This shell encloses the lifting gear of a press loader on three sides. An electrical cabinet closes the fourth.

Datum: base plate's top, under the column's axis; y to the rear, z up, in mm.
- Cabinet wall at y = 245, with slots at x = ±183 for locating tongues at z = 150 and 480; each slot allows 24 of lift.
- Lid inside the top edge, with M5 nuts at z = 695: x = ±68 in front, y = −96, 42 and 180 on the sides.
- Bracket inside the front: M4 threads at x = ±40, z = 22.
- Parts inside reach x = −181, where a cable chain's end moves, and y = −143.
- An air hose enters the right side at y = 172, z = 590, through a 12 mm grommet hole.
- A pump in front needs air and lines through the front wall, below z = 254.
- For service it must come off forwards, over 21 mm high obstacles on the base.
- 300 a year.

For service the shell has to come away in one piece, so it is a single sheet of 1.5 mm DC01, laser cut and rolled into a U. It is 705 mm high and open at the back.

It is 368 mm wide outside, which leaves 1.5 mm beside the widest moving part. The front stands at y = −207. Two broad slanting faces with 48 mm inside radii join it to the sides.

At the back, each side has two tongues, 30 mm high and 8 mm long, that stand in the cabinet's slots and locate the rear edges without screws. Lifted 24 mm, the shell clears the obstacles and draws off to the front. The front cover, the pump, the air hose, eight rim screws and two at the foot have to come out first.

A 150 mm square opening with rounded corners, from z = 50 to 200 in the front, passes the pump's air and lines.

The part in FreeCAD (millimetres):

```python
"""Pedestal shell. Its tongues stand in slots of the cabinet's wall; lifted over the obstacles on the base, it draws off to the front."""

import FreeCAD as App
import Part
from FreeCAD import Vector


def pm(a):
    return -a, a


def row(count, pitch, middle=0):
    return [middle + (k - (count - 1) / 2) * pitch for k in range(count)]


CLEARANCE = {3: 3.4, 4: 4.5, 5: 5.5, 6: 6.6, 8: 9, 10: 11, 12: 13.5}
SKIN = 1.5  # sheet of all covers
PEDESTAL_H, PEDESTAL_X, PEDESTAL_FRONT, PEDESTAL_BACK = 705, 184, -207, 245
CORNER_X, CORNER_Y, CORNER_R = 120, -131, 48
PEDESTAL = [Vector(-PEDESTAL_X, PEDESTAL_BACK, 0), Vector(-PEDESTAL_X, CORNER_Y, 0), Vector(-CORNER_X, PEDESTAL_FRONT, 0),
            Vector(CORNER_X, PEDESTAL_FRONT, 0), Vector(PEDESTAL_X, CORNER_Y, 0), Vector(PEDESTAL_X, PEDESTAL_BACK, 0)]
RIM_Z = 10
RIM_FRONT_X = pm(68)
RIM_SIDE_Y = row(3, 138, 42)
HOSE_HOLE = (172, 590)
TONGUE_Z = (150, 480)
TONGUE_H = 30
TONGUE_L = 8
ANGLE_SCREWS = pm(40)
ANGLE_SCREW_Z = 22


def bent(path, inside, thickness=SKIN):
    """The section of a sheet that lies to the left of path, with all its bends to the left and of the same inside radius."""
    normals = []
    for a, b in zip(path, path[1:]):
        way = (b - a).normalize()
        normals.append(Vector(-way.y, way.x, 0))
    edges, starts, ends = [], [], []
    for gap in (0, thickness):
        radius = inside + thickness - gap
        here = path[0] + normals[0] * gap
        starts.append(here)
        for point, a, b in zip(path[1:-1], normals, normals[1:]):
            centre = point + (a + b) * ((inside + thickness) / (1 + a.dot(b)))
            middle = (a + b).normalize()
            first, second, third = [centre - n * radius for n in (a, middle, b)]
            edges.append(Part.LineSegment(here, first).toShape())
            edges.append(Part.Arc(first, second, third).toShape())
            here = third
        end = path[-1] + normals[-1] * gap
        edges.append(Part.LineSegment(here, end).toShape())
        ends.append(end)
    edges.append(Part.LineSegment(*starts).toShape())
    edges.append(Part.LineSegment(*ends).toShape())
    return Part.Face(Part.Wire(Part.sortEdges(edges)[0]))


def rounded(length, width, height, r, corner):
    """A plate as thick as the sheet, with its four corners rounded."""
    plate = Part.makeBox(length, width, height, corner)
    return plate.makeFillet(r, [e for e in plate.Edges if abs(e.Length - SKIN) < 1e-6])


shell = bent(PEDESTAL, CORNER_R).extrude(Vector(0, 0, PEDESTAL_H))

tongues = [rounded(SKIN, 2 * TONGUE_L, TONGUE_H, 4, Vector(x, PEDESTAL_BACK - TONGUE_L, z - TONGUE_H / 2))
           for x in (-PEDESTAL_X, PEDESTAL_X - SKIN) for z in TONGUE_Z]
shell = shell.fuse(tongues).removeSplitter()

cuts = [rounded(150, SKIN, 150, 20, Vector(-75, PEDESTAL_FRONT, 50))]  # cooling air and the pump's lines

# Rim screws
for x in RIM_FRONT_X:
    cuts.append(Part.makeCylinder(CLEARANCE[5] / 2, SKIN, Vector(x, PEDESTAL_FRONT, PEDESTAL_H - RIM_Z), Vector(0, 1, 0)))
for y in RIM_SIDE_Y:
    cuts.append(Part.makeCylinder(CLEARANCE[5] / 2, 2 * PEDESTAL_X, Vector(-PEDESTAL_X, y, PEDESTAL_H - RIM_Z), Vector(1, 0, 0)))

# Angle screws
for x in ANGLE_SCREWS:
    cuts.append(Part.makeCylinder(CLEARANCE[4] / 2, SKIN, Vector(x, PEDESTAL_FRONT, ANGLE_SCREW_Z), Vector(0, 1, 0)))

# Hose grommet
cuts.append(Part.makeCylinder(12 / 2, SKIN, Vector(PEDESTAL_X - SKIN, *HOSE_HOLE), Vector(1, 0, 0)))

result = shell.cut(cuts)
Part.show(result)
```
